Design the planet gear for the fast first stage of a robot joint. Three of them, evenly spaced, run between a sun and a fixed ring.

1. Sun: 32 teeth; ring: 142 inner teeth; both module 0.5 with a 20° pressure angle.
2. Pin axis: 21.75 mm from the sun's axis.
3. The gear rolls on a needle cage, 6 mm inside, 9 mm outside and 8 mm long, which runs directly in it.
4. Hardened washers, 12 mm across, lie at both sides with their faces 8 mm apart.
5. Speed on its pin: 1,715 rpm, in both directions.
6. Peak load: 560 N along the pitch circle at each of the two meshes.
7. Low mass helps the joint to react.
8. Greased for life; little backlash. 1,500 a year.

Sun and ring fix the tooth count: (142 - 32) / 2 = 55, which puts the tips at 28.5 mm. The gear is 7.9 mm wide, so it floats 0.05 mm between the washers on each side.

Each tooth is bent one way by the sun and the other way by the ring. A Lewis estimate gives 560 / (7.9 × 0.5 × 0.42) = 340 MPa at the root. That reversal, and needles rolling in the bore, call for a hard skin over a tough core, so I hob 16MnCr5 and case-harden it. The case must stay thin, because a tooth of this module is under 0.8 mm thick at the pitch circle. The 9 mm bore and the faces are ground afterwards.

Teeth are thinned by 0.025 mm for running play. Six 5 mm holes at radius 8.8 mm take out mass and leave 1.8 mm of steel both to the bore and to the tooth roots.

The part in FreeCAD (millimetres):

```python
"""Input planet."""

import FreeCAD as App
import Part
from FreeCAD import Vector
from math import acos, cos, pi, radians, sin, tan


def polar(radius, angle):
    return Vector(radius * cos(radians(angle)), radius * sin(radians(angle)), 0)


def circle(radius, count):
    return [polar(radius, 360 / count * k) for k in range(count)]


EDGE = 0.2
PRESSURE_ANGLE = 20
WASHER = 0.5
IN_FLOOR = 35.5
IN_POSTS = 44.5
IN_NEEDLES = (6, 9, 8)

MODULE, TEETH, THINNING = 0.5, 55, 0.025
TIP = MODULE * (TEETH + 2)
ROOT = MODULE * (TEETH - 2.5)
WIDTH = (IN_POSTS - WASHER - 0.05) - (IN_FLOOR + WASHER + 0.05)


def turn(points):
    """The solid of revolution about Z of a (radius, z) outline."""
    # the seam lies on -x, in a gap between two teeth
    corners = [Vector(-r, 0, z) for r, z in points]
    section = Part.Face(Part.makePolygon(corners + corners[:1]))
    return section.revolve(Vector(0, 0, 0), Vector(0, 0, 1), 360)


def flanks(tip):
    """The points of each flank in turn, anticlockwise; the first tooth lies on +x."""
    pitch_r, alpha = MODULE * TEETH / 2, radians(PRESSURE_ANGLE)
    half = (pi * MODULE / 2 - THINNING) / 2 / pitch_r + tan(alpha) - alpha
    radii = [(ROOT + (tip - ROOT) * k / 5) / 2 for k in range(6)]
    rolls = [acos(min(1, pitch_r * cos(alpha) / r)) for r in radii]
    flank = [(r, (half - tan(roll) + roll) * 180 / pi) for r, roll in zip(radii, rolls)]
    return [[polar(r, 360 / TEETH * k - way * angle) for r, angle in flank[::way]] for k in range(TEETH) for way in (1, -1)]


def toothed(tip):
    lines = flanks(tip)
    edges = []
    for a, b in zip(lines, lines[1:] + lines[:1]):
        curve = Part.BSplineCurve()
        curve.interpolate(a)
        edges += [curve.toShape(), Part.LineSegment(a[-1], b[0]).toShape()]
    return Part.Face(Part.Wire(edges))


outside, bore = TIP / 2, IN_NEEDLES[1] / 2
planet = turn([
    (outside - EDGE, 0),
    (outside, -EDGE),
    (outside, -WIDTH + EDGE),
    (outside - EDGE, -WIDTH),
    (bore + EDGE, -WIDTH),
    (bore, -WIDTH + EDGE),
    (bore, -EDGE),
    (bore + EDGE, 0),
])

# lightening holes
d, depth, mouth = 5, 8.5, 5.6
hole = turn([(0, 0), (mouth / 2, 0), (d / 2, -(mouth - d) / 2), (d / 2, -depth), (0, -depth)])
planet = planet.cut([hole.translated(place) for place in circle(8.8, 6)])

teeth = toothed(TIP + 0.1).translated(Vector(0, 0, -WIDTH - 1)).extrude(Vector(0, 0, WIDTH + 2))
planet = planet.common(teeth)

result = planet
Part.show(result)
```
